The arm's controller sits in a steel tray that slides into a robot vehicle's pedestal like a drawer, and it needs a cover over its top and both sides. The tray is 500 long and 416 wide outside. Its end walls are 404 wide, stand 276 high, measured from its underside, and hold all the switches and air openings; its sides fold up only 28. In each side there are M4 nuts 16 above the underside, at 55, 250 and 445 from the front. The pedestal leaves 428 between its posts and 280 under its roof. The cover keeps dust and fingers away from 200 V parts and carries no load. It comes off for service. Build rate is 20 a year.

Two folds make the whole cover: a U of 2 mm DC01, laser cut, bent and powder coated. It rests on the tray's end walls, which are meant to close the ends, so that the hood needs no ends of its own and no openings. At 404 wide they can't: the hood is 416 inside, so at each of the four corners a slot 6 wide and 248 high stays open above the folded sides. A finger doesn't pass, but dust does, and so does a wire that can touch 200 V parts. So before the hood is made, the tray's designer must widen the end walls to 415 from 10 above the underside upward, with their top corners cut off by 2 to clear the hood's folds. That leaves slits of 0.5, which open to 0.9 at the cut corners, and below them a notch 6 wide and 10 high at each corner, which the tray's folds need. Dust or a wire can still enter there, but the lowest 200 V terminals lie 50 above the tray's floor.

Outside it is 420 wide, and its top lies 278 above the tray's underside. That leaves 4 to the posts on each side and 2 to the roof. Button heads of M4 are 2.2 high and still pass the posts.

The powder insulates, and a metal hood over 200 V parts must be earthed through its tray. So one of the six screws has a toothed washer 0.5 thick under its head: it bites through the coat, and the screw and its nut lead on to the tray. That head stands out 2.7, still within the 4. The washer must go back on whenever the hood has been off.

The legs stop 4 above the tray's underside and overlap the folded sides by 24, enough to cover the nuts. Six 4.5 holes match them. The inside width equals the tray's 416 with no play, so the legs have to spring on; the thin sheet allows that.

The part in FreeCAD (millimetres):

```python
"""Controller hood, drawn where it sits in the vehicle: the tray's underside lies at z = 200 and its front at x = -245."""

import FreeCAD as App
import Part
from FreeCAD import Vector

Y = Vector(0, 1, 0)

CLEAR = {4: 4.5}
SHEET_T = 2
CASE_X, CASE_Y, CASE_Z = (-245, 255), 210, (200, 478)
HOOD_SCREWS = [(x, 216) for x in (-190, 5, 200)]


def block(half, bottom, top, radius):
    """A block as long as the case, with its two long top edges rounded."""
    box = Part.makeBox(CASE_X[1] - CASE_X[0], 2 * half, top - bottom, Vector(CASE_X[0], -half, bottom))
    edges = [e for e in box.Edges if e.BoundBox.ZMin > top - 0.01 and e.BoundBox.YLength < 0.01]
    return box.makeFillet(radius, edges)


low, top = CASE_Z
outside = block(CASE_Y, low + 4, top, 2 * SHEET_T)
inside = block(CASE_Y - SHEET_T, low + 4, top - SHEET_T, SHEET_T)
hood = outside.cut(inside)

# a toothed washer under one screw's head earths the hood through its coat
for x, z in HOOD_SCREWS:
    hood = hood.cut(Part.makeCylinder(CLEAR[4] / 2, 2 * CASE_Y + 2, Vector(x, -CASE_Y - 1, z), Y))

result = hood
Part.show(result)
```
